Twenty a year are needed of the turning frame that holds a tilting box, 470 mm long and about 130 kg with its load, above a vertical drive in a test table. From the hub's seat (an 80 mm spigot, twelve M10 screws on a 108 mm circle, a dowel at radius 80 mm) the tilt axis is 715 mm up; on it, each side takes a bearing cartridge in a 140 mm bore, its flange seated 345 mm from the middle with eight M8 screws on a 163 mm circle, and the left side a motor ring in a 238 mm bore at 430 mm. Fixed parts within a 420 mm circle rise to 1 mm above the hub's seat and the base's top is 55 mm below it, the load swings 378 mm about the tilt axis, cables must reach both bearings, the motor reacts 80 N m, and the frame should twist under 3 arc seconds and be light. Two 6 mm dowels on the 163 mm circle place each cartridge, and eight M5 screws on a 252 mm circle hold the motor ring. The frame also carries two tilt stops, the box's home flag, the vertical drive's home switch, a service box, covers, a name plate and an earth lug.

A hollow U gives stiffness, low weight and covered cable ways in one piece. At 20 a year that means a sand casting with cores, in A356.

The arms are 150 × 260 mm with 13 mm walls and stand 560 mm apart. Over their 475 mm, 80 N m turns the top by 80,000 × 475 / (70,000 × 8.73e7) = 6 µrad, or 1.3 arc seconds. This takes the arm's foot as rigid: the twist of the disc, which is open below, and of the head comes on top and is not worked out yet. Before the pattern is made, a finite-element model of the whole frame must show that they add less than 1.7 arc seconds. A 60 mm radius leads each arm into the disc.

The disc is 720 mm across and 153 mm deep, with 12 mm ribs. Its underside is open, and within 460 mm across the ribs end 9 mm above the hub's seat, which clears the fixed drive. A 132 mm well in the deck reaches the hub screws.

In each 280 mm head a 188 mm boss backs the cartridge's seat, and a 28 mm rib feeds it with metal during casting. All is machined from the hub, so the bores follow the seat. Four M16 threads in the rim serve for lifting. Their seats are spot-faced 38 mm across and 1 mm deep: an M16 eye bolt's collar is 35 mm, and over a 30 mm seat it would stand out 2.5 mm all round and bear on the round cast rim.

The part in FreeCAD (millimetres):

```python
"""Yoke. Heights (z) count from the floor, 215 below the hub's seat; x runs along the tilt axis, to the right."""

import math
import FreeCAD as App
import Part
from FreeCAD import Vector

THREAD_PITCH = {3: 0.5, 4: 0.7, 5: 0.8, 6: 1, 8: 1.25, 10: 1.5, 12: 1.75, 16: 2}
TAP_DRILL = {3: 2.5, 4: 3.3, 5: 4.2, 6: 5, 8: 6.8, 10: 8.5, 12: 10.2, 16: 14}
CLEARANCE = {3: 3.4, 4: 4.5, 5: 5.5, 6: 6.6, 8: 9, 10: 11}
COUNTERBORE = {4: 8, 5: 9.5}
SUNK_HEAD = 2.24  # ISO 10642, times the thread
DRILL_POINT = 0.3  # of a 118 degree drill, times its diameter
CAST_FILLET = 5
DOWEL_GRIP = 0.02  # a dowel's hole is reamed this much under size where it is pressed, and over where it slides
X, Z = Vector(1, 0, 0), Vector(0, 0, 1)


def pos(x, y, z):
    return App.Placement(Vector(x, y, z), App.Rotation())


def turn(axis, angle):
    return App.Placement(Vector(), App.Rotation(axis, angle))


def placed(shape, place):
    return shape.transformed(place.toMatrix())


class Screws:
    """A set of screws. Their heads bear at z = seat and look toward +z (way 1) or -z; they pass grip before they take thread."""

    def __init__(self, size, length, spots, seat, grip, way=1, standard="ISO4762", sink=0):
        self.size = size
        self.length = length
        self.spots = spots
        self.seat = seat
        self.grip = grip
        self.way = way
        self.standard = standard
        self.sink = sink  # depth of the counterbore

    def places(self):
        return [pos(x, y, self.seat) * turn(X, 0 if self.way > 0 else 180) for x, y in self.spots]


def polar(radius, angle):
    return radius * math.cos(math.radians(angle)), radius * math.sin(math.radians(angle))


def ring_of(count, diameter, start=0):
    return [polar(diameter / 2, start + 360 * k / count) for k in range(count)]


def corners(x, y):
    return [(x, y), (-x, y), (-x, -y), (x, -y)]


BASE_D = 720
LIFT_ANGLES, LIFT_THREAD = (45, 135, 225, 315), 16
EYE_SEAT_DEPTH = 1
EYE_SHANK = 27
LIFT_BOSS_W, LIFT_BOSS_DEPTH = 40, 48
AZ_SHAFT_TOP = 211.5
AZ_SPIGOT_D = 80
DISC_BOTTOM, DECK_Z, BLEND_R, ROOT_R = 162, 315, 10, 60
ARM_IN, ARM_OUT, ARM_DEPTH, HEEL_TOP = 280, 430, 260, 305
PITCH_Z, HEAD_W, HEAD_TOP_CUT, HEAD_LOW_CUT = 930, 280, 75, 10
YOKE_WALL, YOKE_RIB, YOKE_RIB_Z, YOKE_RIB_CLEAR_D, HEAD_END_WALL, CORE_R = 13, 12, 224, 460, 20, 8
FEEDER_RIB = 28  # leads the risers' metal to hub and bosses
YOKE_HUB_D, YOKE_HUB_FACE_D, WELL_D, WELL_FLOOR, WELL_SEAT_D, WELL_SEAT_DEPTH = 160, 190, 132, 242, 128, 2
YOKE_SHIM_T = 3.5
YOKE_HUB_Z = AZ_SHAFT_TOP + YOKE_SHIM_T
WELL_WINDOW, WELL_WINDOW_Z = (70, 44), 275
YOKE_LIFT_Z, YOKE_LIFT_SEAT_D = 225, 38  # the seat takes the 35 collar of an M16 eye bolt
YOKE_BOSS_BOTTOM = YOKE_LIFT_Z - LIFT_BOSS_W / 2  # the lifting bosses are cored out below their threads
YOKE_SCREWS = Screws(10, 40, ring_of(12, 108), WELL_FLOOR - WELL_SEAT_DEPTH, WELL_FLOOR - WELL_SEAT_DEPTH - AZ_SHAFT_TOP)
YOKE_DOWEL, YOKE_DOWEL_SPOT, YOKE_DOWEL_IN = (8, 24), (0, 80), 11
DECK_COVER_T = 3
DECK_SCREWS = Screws(3, 10, ring_of(4, 140), DECK_Z + DECK_COVER_T, DECK_COVER_T, standard="ISO10642")
NAME_PLATE, NAME_PLATE_X, NAME_PLATE_Z = (60, 36, 1), 352, 635
NAME_SCREWS = Screws(3, 6, corners(26, 14), NAME_PLATE[2], NAME_PLATE[2], standard="ISO7380")
SERVICE_Z = 378
SERVICE_WINDOW = (62, 28)
SERVICE_SCREWS = Screws(4, 30, corners(49, 27), 23, 23, sink=5)
BOARD_STANDOFFS = Screws(3, 6, corners(20, 24), 0, 0)
AZ_BLOCK, AZ_BLOCK_X, AZ_BLOCK_Z = (36, 53, 24), 385, 207.5
AZ_SWITCH_X = 4
AZ_BLOCK_SCREWS = Screws(4, 30, [(-11.5, 5), (-11.5, 19)], AZ_BLOCK[2], AZ_BLOCK[2])
AZ_SWITCH_LEAD_Z, SMALL_LEAD_HOLE_D = 282, 7
NOSE_D = 140
HEAD_BOSS_D, HEAD_BOSS_AT, HEAD_OPENING_D = 188, 345, 238
CARTRIDGE_END = 357
CARTRIDGE_SCREWS = Screws(8, 25, ring_of(8, 163, 22.5), CARTRIDGE_END, CARTRIDGE_END - HEAD_BOSS_AT)
CARTRIDGE_DOWEL, CARTRIDGE_DOWEL_SPOTS = (6, 24), ring_of(2, 163)  # reamed through cartridge and head together
STATOR_RING_END = 452
BRAKE_LEAD_SPOT = (0, -126)
STATOR_RING_SCREWS = Screws(5, 30, ring_of(8, 252, 11.25), STATOR_RING_END, STATOR_RING_END - ARM_OUT)
LIMIT_RADIUS = 125
LIMIT_ANGLE = 135
LIMIT_SPOTS = [polar(LIMIT_RADIUS, 90 + way * LIMIT_ANGLE) for way in (1, -1)]
RIGHT_COVER_T = 22
COVER_BORE = 266
COVER_SPOTS = corners(60, 130) + corners(130, 60)
RIGHT_COVER_SCREWS = Screws(5, 25, COVER_SPOTS, ARM_OUT + 15, 15, sink=RIGHT_COVER_T - 15)
STOP_RADIUS = 128
HOME_FLAG_RADIUS = 195
STOP_ANGLE = 44
BAR_FOOT_T = 8
BAR_SCREWS = Screws(5, 16, ring_of(2, 28), 3, 3, sink=BAR_FOOT_T - 3)
LUG_T = 0.8
EARTH_SCREWS = Screws(4, 8, [(0, 0)], LUG_T, LUG_T)
CROSSING = pos(0, 0, PITCH_Z)
TO_RIGHT = turn(Vector(1, 1, 1), 120)  # z outward, y up
TO_LEFT = turn(Z, 180) * TO_RIGHT
TO_FRONT = turn(X, 90)
OVER = turn(X, 180)
LEFT = CROSSING * TO_LEFT
RIGHT = CROSSING * TO_RIGHT


def station(z):
    return pos(0, 0, z)


def radial(angle, radius, height):
    """A frame on an upright round wall: z outward, y up."""
    return turn(Z, angle) * pos(radius, 0, height) * TO_RIGHT


NAME_SEAT = pos(NAME_PLATE_X, -ARM_DEPTH / 2, NAME_PLATE_Z) * TO_FRONT
AZ_BLOCK_SEAT = pos(AZ_BLOCK_X, -ARM_DEPTH / 2, AZ_BLOCK_Z) * TO_FRONT
SERVICE_SEAT = pos(-ARM_OUT, 0, SERVICE_Z) * TO_LEFT
STOP_SEATS = [CROSSING * turn(X, angle) * pos(ARM_IN, 0, STOP_RADIUS) * TO_LEFT for angle in (STOP_ANGLE, -STOP_ANGLE)]
HOME_FLAG_SEAT = pos(-ARM_IN, 0, PITCH_Z - HOME_FLAG_RADIUS) * TO_RIGHT
AZ_SWITCH_LEAD_SEAT = pos(AZ_BLOCK_X + AZ_SWITCH_X, -ARM_DEPTH / 2, AZ_SWITCH_LEAD_Z) * TO_FRONT
YOKE_EARTH = RIGHT * turn(Z, 300) * pos((HEAD_OPENING_D + COVER_BORE) / 4, 0, ARM_OUT) * turn(Z, 180)


def hole_form(*outline):
    """What a drill, tap or countersink takes out: (diameter, z) from the mouth down."""
    points = [Vector(0, 0, outline[0][1])] + [Vector(d / 2, 0, z) for d, z in outline]
    if outline[-1][0]:
        points.append(Vector(0, 0, outline[-1][1]))
    return Part.Face(Part.makePolygon(points + points[:1])).revolve(Vector(), Z, 360)


def through_hole(d, depth):
    return hole_form((d, 0), (d, -depth))


def dowel_hole(d, depth):
    """Reamed to depth, in a pilot hole that goes further."""
    pilot = round(d) - 0.2
    return hole_form((d, 0), (d, -depth), (pilot, -depth), (pilot, -depth - 0.5), (0, -depth - 0.5 - DRILL_POINT * pilot))


def tapped_hole(size, engaged):
    """Tapped two pitches past the screw's tip, and drilled two more."""
    pilot, thread = TAP_DRILL[size], -engaged - 2 * THREAD_PITCH[size]
    floor = thread - 2 * THREAD_PITCH[size]
    return hole_form((size, 0), (size, thread), (pilot, thread), (pilot, floor), (0, floor - DRILL_POINT * pilot))


def tapped_holes(screws, seats=(station(0),), through=0):
    """The threads for a set of screws: blind, or through a wall of that thickness."""
    if through:
        form = through_hole(screws.size, through)
    else:
        form = tapped_hole(screws.size, screws.length - screws.grip)
    return [placed(form, seat * place * station(-screws.grip)) for seat in seats for place in screws.places()]


def clearance_holes(screws):
    """The plain, counterbored or countersunk holes that a set of screws passes."""
    d, head = CLEARANCE[screws.size], SUNK_HEAD * screws.size
    if screws.standard == "ISO10642":
        mouth = [(head, 0), (d, (d - head) / 2)]
    elif screws.sink:
        mouth = [(COUNTERBORE[screws.size], screws.sink), (COUNTERBORE[screws.size], 0), (d, 0)]
    else:
        mouth = [(d, 0)]
    form = hole_form(*mouth, (d, -screws.grip))
    return [placed(form, place) for place in screws.places()]


def rounded(points):
    """A face from corners (x, y) or (x, y, radius)."""
    spots = [Vector(point[0], point[1], 0) for point in points]
    bends = []
    for k, point in enumerate(points):
        corner = spots[k]
        if len(point) < 3:
            bends.append([corner])
            continue
        radius = point[2]
        back = (spots[k - 1] - corner).normalize()
        ahead = (spots[(k + 1) % len(spots)] - corner).normalize()
        half = back.getAngle(ahead) / 2
        reach = radius / math.tan(half)
        middle = (back + ahead).normalize() * (radius / math.sin(half) - radius)
        bends.append([corner + back * reach, corner + middle, corner + ahead * reach])
    edges = []
    for k, bend in enumerate(bends):
        edges.append(Part.LineSegment(bends[k - 1][-1], bend[0]).toShape())
        if len(bend) > 1:
            edges.append(Part.Arc(*bend).toShape())
    return Part.Face(Part.Wire(edges))


def slab(width, height, radius=0):
    return [(x, y, radius) if radius else (x, y) for x, y in corners(width / 2, height / 2)]


def prism(outline, place, low, high):
    """A pad or pocket of that outline, from z = low to high in the frame of place."""
    return placed(rounded(outline).extrude(Vector(0, 0, high - low)), place * station(low))


def round_off(face, radius):
    """Rounds the corners of a face, as a cored cell wants."""
    return face.makeOffset2D(-radius).makeOffset2D(radius)


def head_outline(inset=0):
    """The heads' section about the pitch axis, y up."""
    half = HEAD_W / 2 - inset
    top, low = (cut - inset * (2 - math.sqrt(2)) for cut in (HEAD_TOP_CUT, HEAD_LOW_CUT))
    return [(low - half, -half), (half - low, -half), (half, low - half), (half, half - top), (half - top, half), (top - half, half), (-half, half - top), (-half, low - half)]


def yoke_skin():
    radius, neck = BASE_D / 2, PITCH_Z - HEAD_W / 2
    disc = Part.makeCylinder(radius, DECK_Z - DISC_BOTTOM, Vector(0, 0, DISC_BOTTOM))
    disc = disc.makeFillet(BLEND_R, [e for e in disc.Edges if e.CenterOfMass.z > DECK_Z - 1])
    front = [(-radius, DISC_BOTTOM), (radius, DISC_BOTTOM), (ARM_OUT, HEEL_TOP), (ARM_OUT, neck), (-ARM_OUT, neck), (-ARM_OUT, HEEL_TOP)]
    skin = disc.fuse(prism(front, TO_FRONT, -ARM_DEPTH / 2, ARM_DEPTH / 2)).removeSplitter()
    beside_disc = []
    for edge in skin.Edges:
        center = edge.CenterOfMass
        if DISC_BOTTOM + 1 < center.z < DECK_Z + 1 and abs(center.x) < radius - BLEND_R and abs(abs(center.y) - ARM_DEPTH / 2) < 0.01:
            beside_disc.append(edge)
    skin = skin.makeFillet(BLEND_R, beside_disc)
    skin = skin.fuse(prism(head_outline(), RIGHT, -ARM_OUT, ARM_OUT)).removeSplitter()
    gap = prism(slab(2 * ARM_IN, PITCH_Z, ROOT_R), station(DECK_Z + PITCH_Z / 2) * TO_FRONT, -HEAD_W, HEAD_W)
    return skin.cut(gap).removeSplitter()


def arm_room():
    """The hollow of the right arm and its head."""
    inner, outer, roof = ARM_IN + YOKE_WALL, ARM_OUT - YOKE_WALL, DECK_Z - YOKE_WALL
    toe, neck = BASE_D / 2 - YOKE_WALL / 2 - 2, PITCH_Z - HEAD_W / 2
    side = [(ARM_IN - ROOT_R - YOKE_WALL, DISC_BOTTOM + YOKE_WALL), (toe, DISC_BOTTOM + YOKE_WALL, CORE_R), (outer, HEEL_TOP + 3, CORE_R), (outer, neck - 2 * HEAD_END_WALL),
            (ARM_OUT - HEAD_END_WALL, neck - HEAD_END_WALL), (ARM_OUT - HEAD_END_WALL, PITCH_Z), (inner, PITCH_Z), (inner, roof, ROOT_R + YOKE_WALL), (ARM_IN - ROOT_R - YOKE_WALL, roof)]
    half = ARM_DEPTH / 2 - YOKE_WALL
    room = prism(side, TO_FRONT, -half, half)
    room = room.makeFillet(CAST_FILLET, [e for e in room.Edges if abs(abs(e.CenterOfMass.y) - half) < 0.01])
    head = [(x, max(y, -HEAD_W / 3), CORE_R) for x, y in head_outline(YOKE_WALL)[2:]]
    room = room.fuse(prism(head, RIGHT, inner, ARM_OUT - HEAD_END_WALL)).removeSplitter()
    room = room.cut(placed(Part.makeCylinder(HEAD_BOSS_D / 2, HEAD_BOSS_AT - inner), RIGHT * station(inner)))
    return room.cut(prism(slab(HEAD_W, FEEDER_RIB), RIGHT, inner, HEAD_BOSS_AT - 5))


def disc_cells(bottom, top, bosses):
    """The cells between the disc's ribs, from one height to another, with or without the bosses of the lifting threads."""
    radius = BASE_D / 2
    # the circles start and end within a rib
    rim, hub = [placed(Part.Face(Part.Wire(Part.makeCircle(r))), turn(Z, LIFT_ANGLES[0])) for r in (radius - YOKE_WALL, YOKE_HUB_D / 2)]
    webs = [hub]
    for y in ((ARM_DEPTH - YOKE_WALL) / 2, (YOKE_WALL - ARM_DEPTH) / 2):
        webs.append(placed(rounded(slab(BASE_D, YOKE_WALL)), pos(0, y, 0)))
    for angle in (*LIFT_ANGLES[:2], 90):
        webs.append(placed(rounded(slab(BASE_D, YOKE_RIB)), turn(Z, angle)))
    webs.append(placed(rounded(slab(FEEDER_RIB, radius)), pos(0, radius / 2, 0)))
    if bosses:
        for angle in LIFT_ANGLES:
            webs.append(placed(rounded(slab(2 * LIFT_BOSS_DEPTH, LIFT_BOSS_W - CORE_R, CORE_R)), turn(Z, angle) * pos(radius, 0, 0)))
    section = rim
    for web in webs:
        section = section.cut(web)
    cells = []
    for face in section.Faces:
        cell = round_off(face, CAST_FILLET + 1).extrude(Vector(0, 0, top - bottom))
        cell = placed(cell, station(bottom))
        cell = cell.makeFillet(CAST_FILLET, [e for e in cell.Edges if e.CenterOfMass.z > top - 0.01])
        cells.extend(cell.Solids)
    return Part.makeCompound(cells)


def yoke_room():
    """The hollow of disc and arms, between hub and ribs. The cables run along x, where no rib crosses."""
    room = disc_cells(YOKE_BOSS_BOTTOM - 2 * CAST_FILLET, DECK_Z - YOKE_WALL, bosses=True)
    room = room.fuse(disc_cells(DISC_BOTTOM, YOKE_BOSS_BOTTOM, bosses=False)).removeSplitter()
    arm = arm_room()
    for angle in (0, 180):
        room = room.fuse(placed(arm, turn(Z, angle))).removeSplitter()
    room = room.fuse(Part.makeCylinder(YOKE_RIB_CLEAR_D / 2, YOKE_RIB_Z - DISC_BOTTOM, Vector(0, 0, DISC_BOTTOM))).removeSplitter()
    room = room.cut(Part.makeCylinder(YOKE_HUB_FACE_D / 2, WELL_FLOOR - YOKE_HUB_Z, Vector(0, 0, YOKE_HUB_Z)))
    well = placed(Part.makeCylinder(WELL_D / 2, DECK_Z - WELL_FLOOR), station(WELL_FLOOR) * turn(Z, 90))
    room = room.fuse(well).removeSplitter()
    window = prism(slab(*WELL_WINDOW, CORE_R), station(WELL_WINDOW_Z) * TO_RIGHT, -YOKE_HUB_FACE_D / 2, YOKE_HUB_FACE_D / 2)
    room = room.fuse(window).removeSplitter()
    return room.fuse(prism(slab(*SERVICE_WINDOW, CORE_R), SERVICE_SEAT, -2 * YOKE_WALL, 0)).removeSplitter()


yoke = yoke_skin().cut(yoke_room())
yoke = yoke.cut(placed(through_hole(WELL_SEAT_D, WELL_SEAT_DEPTH), station(WELL_FLOOR)))
yoke = yoke.cut(placed(through_hole(AZ_SPIGOT_D, WELL_FLOOR - YOKE_HUB_Z), station(WELL_FLOOR)))
yoke = yoke.cut(clearance_holes(YOKE_SCREWS))
yoke = yoke.cut(tapped_holes(DECK_SCREWS))
yoke = yoke.cut(placed(dowel_hole(YOKE_DOWEL[0] + DOWEL_GRIP, YOKE_DOWEL_IN), pos(*YOKE_DOWEL_SPOT, YOKE_HUB_Z) * OVER))

lift_seats = [radial(angle, BASE_D / 2 - EYE_SEAT_DEPTH, YOKE_LIFT_Z) for angle in LIFT_ANGLES]
yoke = yoke.cut([placed(Part.makeCylinder(YOKE_LIFT_SEAT_D / 2, YOKE_WALL), seat) for seat in lift_seats])
yoke = yoke.cut([placed(tapped_hole(LIFT_THREAD, EYE_SHANK), seat) for seat in lift_seats])

heads = [LEFT, RIGHT]
yoke = yoke.cut([placed(through_hole(HEAD_OPENING_D, HEAD_END_WALL), head * station(ARM_OUT)) for head in heads])
yoke = yoke.cut([placed(through_hole(NOSE_D, ARM_OUT - ARM_IN), head * station(ARM_OUT)) for head in heads])
yoke = yoke.cut(tapped_holes(CARTRIDGE_SCREWS, heads))
cartridge_dowel_hole = dowel_hole(CARTRIDGE_DOWEL[0] - DOWEL_GRIP, CARTRIDGE_DOWEL[1] / 2 + 2)
yoke = yoke.cut([placed(cartridge_dowel_hole, head * pos(x, y, HEAD_BOSS_AT)) for head in heads for x, y in CARTRIDGE_DOWEL_SPOTS])
yoke = yoke.cut(tapped_holes(RIGHT_COVER_SCREWS, heads))

yoke = yoke.cut(tapped_holes(STATOR_RING_SCREWS, [LEFT]))
yoke = yoke.cut([placed(through_hole(SMALL_LEAD_HOLE_D, HEAD_END_WALL), LEFT * pos(x, y, ARM_OUT)) for x, y in (BRAKE_LEAD_SPOT, *LIMIT_SPOTS)])

yoke = yoke.cut(tapped_holes(BAR_SCREWS, [*STOP_SEATS, HOME_FLAG_SEAT], through=YOKE_WALL))
yoke = yoke.cut(tapped_holes(SERVICE_SCREWS, [SERVICE_SEAT], through=YOKE_WALL))
yoke = yoke.cut(tapped_holes(BOARD_STANDOFFS, [SERVICE_SEAT]))
yoke = yoke.cut(tapped_holes(NAME_SCREWS, [NAME_SEAT]))
yoke = yoke.cut(tapped_holes(AZ_BLOCK_SCREWS, [AZ_BLOCK_SEAT]))
yoke = yoke.cut(placed(through_hole(SMALL_LEAD_HOLE_D, YOKE_WALL), AZ_SWITCH_LEAD_SEAT))
yoke = yoke.cut(tapped_holes(EARTH_SCREWS, [YOKE_EARTH]))

result = yoke
Part.show(result)
```
